A fraction collector's long drive, its cables and its circuit board lie in a beam that is open at the top, and this part closes it; x and y are measured from the left and front edges of the machine's base, z from the beam's underside. The beam's left web has its outer face at x -1, and its lower band, from x -3 to 69, ends at z 28. Inside, a cable bracket reaches z 102 at x 65. The moving arm leaves through the right side, sweeping y 60.5 to 504 and z 29.5 to 39.5. M3 threads wait behind the faces at x -1 (y 22 and 509 at z 33, y 509 at z 91) and at x 67 (y 22 and 509 at z 33). The front must meet a bezel whose back leans 21° rearward from y 1.5, z 28 up to z 102.2, where it steps back to y 32.2 and stands upright; the rear must cover a panel that ends at y 515. 800 a year, wiped with solvent and knocked in transport.

The long arm slot takes away most of one side's lower edge, so the cover must be stiff in itself. I bend a channel from 2 mm 5052 aluminium and powder coat it. It is 72 mm wide, 513.5 long and reaches z 108.

The slot is open at the lower edge, from y 58.5 to 504.5, and rises to z 43.5. That leaves 4 mm above the arm, 2 mm ahead of it and 0.5 mm behind its cables at the rear end of travel. Between the two end tabs the right wall hangs from the top bend.

Countersunk M3 screws keep the outside smooth. Their sinks are 1.1 mm deep, which would cut right through a 1 mm sheet.

The bends have a 4 mm inside radius. The lower edge stops 0.3 mm above the beam's band, so the coating does not hold the cover up. The front edges are cut at 21° to meet the bezel.

The part in build123d (millimetres):

```python
"""Beam cover."""

import math
from build123d import *

CLEAR = {2: 2.4, 3: 3.4, 4: 4.5, 5: 5.5, 6: 6.6}
LEAD_IN = 0.3
SINK = {3: 5.6, 5: 11.2}  # countersinks: ISO 7046 M3, ISO 10642 M5
LEFT = (-1, 0, 0)
RIGHT = (1, 0, 0)
UNDER = (Align.CENTER, Align.CENTER, Align.MAX)
BEAM_Z, BEAM_TOP, SEAM_Z = 264, 372, 292
BEAM_X, BEAM_Y = (-3, 69), (1.5, 513.5)
COVER_T, COVER_R = 2, 4
SLOT_Y, SLOT_TOP = (58.5, 504.5), 307.5
NOSE_LEAN = 21
BEAM_W = BEAM_X[1] - BEAM_X[0]
COVER_SCREW_Y, COVER_SCREW_Z, COVER_SCREW_TOP = (22, 509), 297, 355
SHEET_T = 1.5  # thickness of the rear panel, which the cover laps
REAR_Y = BEAM_Y[1]


def tan(degrees):
    return math.tan(math.radians(degrees))


def aim(point, way, across=None):
    """A place whose z points along way."""
    return Location(Plane(point, x_dir=across, z_dir=way))


def block(xs, ys, zs, mode=Mode.ADD):
    with Locations((sum(xs) / 2, sum(ys) / 2, sum(zs) / 2)):
        Box(abs(xs[1] - xs[0]), abs(ys[1] - ys[0]), abs(zs[1] - zs[0]), mode=mode)


def bore(points, way, d, depth):
    """Holes in a face that looks along way."""
    with Locations(*[aim(p, way) for p in points]):
        Cylinder(d / 2, depth, align=UNDER, mode=Mode.SUBTRACT)


def lead_in(points, way, d, size=LEAD_IN):
    with Locations(*[aim(p, way) for p in points]):
        Cone(d / 2, d / 2 + size, size, align=UNDER, mode=Mode.SUBTRACT)


def sunk_hole(points, way, d, depth):
    bore(points, way, CLEAR[d], depth)
    lead_in(points, way, CLEAR[d], (SINK[d] - CLEAR[d]) / 2)


def outline(*points, mode=Mode.ADD):
    """A polygon, turned so that it faces the sketch's way."""
    turn = sum(a[0] * b[1] - b[0] * a[1] for a, b in zip(points, points[1:] + points[:1]))
    Polygon(*(points if turn > 0 else points[::-1]), align=None, mode=mode)


def corners(sketch, *points):
    return [min(sketch.vertices(), key=lambda v: math.dist((v.X, v.Y), p)) for p in points]


def nose_y(z):
    """Where the beam ends behind the bezel."""
    return BEAM_Y[0] + max(z - SEAM_Z, 0) * tan(NOSE_LEAN)


LEFT_COVER_SCREWS = [(COVER_SCREW_Y[0], COVER_SCREW_Z), (COVER_SCREW_Y[1], COVER_SCREW_Z), (COVER_SCREW_Y[1], COVER_SCREW_TOP)]

(x0, x1), top, seam, t = BEAM_X, BEAM_TOP - BEAM_Z, SEAM_Z - BEAM_Z, COVER_T
rear, bend, hem = REAR_Y + SHEET_T, top - COVER_R - t, seam + 0.3
with BuildPart() as cover:
    with BuildSketch(Plane.XZ.offset(-rear)) as section:
        outline((x0, hem), (x0 + t, hem), (x0 + t, top - t), (x1 - t, top - t), (x1 - t, hem), (x1, hem), (x1, top), (x0, top))
        fillet(corners(section, (x0 + t, top - t), (x1 - t, top - t)), COVER_R)
        fillet(corners(section, (x0, top), (x1, top)), COVER_R + t)
    extrude(amount=rear - BEAM_Y[0])
    with BuildSketch(Plane.YZ.offset(x0)):  # front edge, behind the bezel
        outline((BEAM_Y[0], seam), (nose_y(BEAM_Z + bend), bend), (nose_y(BEAM_TOP), bend), (nose_y(BEAM_TOP), top), (BEAM_Y[0], top))
    extrude(amount=BEAM_W, mode=Mode.SUBTRACT)
    block((x1 - t, x1), SLOT_Y, (seam, SLOT_TOP - BEAM_Z), Mode.SUBTRACT)
    sunk_hole([(x0, y, z - BEAM_Z) for y, z in LEFT_COVER_SCREWS], LEFT, 3, t)
    sunk_hole([(x1, y, COVER_SCREW_Z - BEAM_Z) for y in COVER_SCREW_Y], RIGHT, 3, t)

result = cover.part
```
